A swivelling inspection camera hangs between two upright cheeks. This one lets the camera's cable in. Distances are from its inner face.

- Camera trunnion: 17.94 in diameter, enters 2.2; its axis is 27 above the cradle that the cheek stands on.
- Two M3 screws come up through the cradle, 18 apart, 3 from the inner face.
- Slip ring: 12 in diameter, on the axis, bonded in the cheek.
- Face seal: 22 x 27, for a groove 1.5 deep, runs on the camera's end.
- Cable: 2.6 in diameter, runs from the slip ring down to the cradle.
- An arm link passes 6.7 from the inner face.
- Submerged, gritty; the camera turns through 200°.
- 60 a year.

The passing link decides the thickness: 6 mm, which leaves 0.7 clear. The cable cannot lie outside the cheek, so it gets a groove in the outer face, 4.4 wide and 2.8 deep, from the slip ring's bore down through the foot.

On the inner side an 18 mm seat, 2.4 deep, carries the trunnion with 0.06 of play, and the seal's groove runs round it. Where the cable groove crosses the trunnion seat only 0.8 mm of metal remains, and 1.7 behind the seal. That is acceptable for a light camera, but it is the place to inspect after a knock. Water can reach the slip ring through the cable groove, and with the groove left open only 0.8 mm of bond would keep it out of the camera there. So once the cable lies in the groove, its jacket roughened, the groove is filled with epoxy round it, for 6 mm below the ring and no higher than the outer face, where the link passes. Beside the cable the bond is then 0.8 + 2.8 = 3.6 mm deep, as round the rest of the ring. Cheek, ring and cable are from then on replaced as one, together with the camera's barrel, in which the ring's other end is bonded.

The upper end is a 30 mm round about the axis, and it keeps 1.5 mm outside the seal's groove. The foot is equally wide, with room for both screws.

It is milled from 6061 from both faces. A hard-anodised layer of 25 µm protects it from grit.

CAD program (CadQuery, mm):

```python
"""Cable cheek, about the camera's axis; z = 0 is its inner face and y is up."""

import cadquery as cq

TAP_DRILL = 2.5  # for M3
CRADLE_TOP = -5.5
CAMERA = (-56, 21.5)
CHEEK_T = 6
CHEEK_SCREWS_Y = (-65, -47)
CHEEK_GROOVE_H = 1.5
SWIVEL_SCREW = 4.1


def seat(d, depth):
    """A bore with a lead-in, up from z = 0."""
    r = d / 2
    return (
        cq.Workplane("XZ")
        .polyline([(0, 0), (r + 0.4, 0), (r, 0.4), (r, depth), (0, depth)])
        .close()
        .revolve(360, (0, 0), (0, 1))
    )


def tap(m, drill, depth):
    """A blind thread along y, drilled two pitches deeper."""
    end = depth + 2 * (m - drill)
    return (
        cq.Workplane("XY")
        .polyline([
            (0, 0), (m / 2, 0), (m / 2, depth),
            (drill / 2, depth), (drill / 2, end), (0, end + 0.3 * drill),
        ])
        .close()
        .revolve(360, (0, 0), (0, 1))
    )


driven = False  # True makes the opposite cheek, which holds the shaft of the motor that turns the camera

foot = CRADLE_TOP - CAMERA[1]
part = (
    cq.Workplane("XY")
    .moveTo(-15, foot)
    .lineTo(15, foot)
    .lineTo(15, 0)
    .threePointArc((0, 15), (-15, 0))
    .close()
    .extrude(CHEEK_T)
    .cut(seat(18, 2.4))
)
part = part.cut(cq.Workplane("XY").circle(13.5).circle(11).extrude(CHEEK_GROOVE_H))  # its seal's lip runs on the barrel's end
for y in CHEEK_SCREWS_Y:
    part = part.cut(tap(3, TAP_DRILL, 7).translate((y - CAMERA[0], foot, CHEEK_T / 2)))

if driven:
    part = part.cut(cq.Workplane("XY").circle(1.5).extrude(CHEEK_T - 0.8))  # blind, so that no water reaches the motor
    top = cq.Workplane("XZ", origin=(0, 15, SWIVEL_SCREW))
    part = part.cut(top.circle(1.2).extrude(8))
    part = part.cut(top.circle(1).extrude(15))  # set screw on the flat of the swivel motor's shaft
else:
    part = part.cut(cq.Workplane("XY").circle(6).extrude(CHEEK_T))
    part = part.cut(
        cq.Workplane("XY", origin=(0, -17, CHEEK_T)).slot2D(38, 4.4, 90).extrude(-2.8)
    )  # way of the camera cable; filled with epoxy round it for 6 below the slip ring

result = part
```
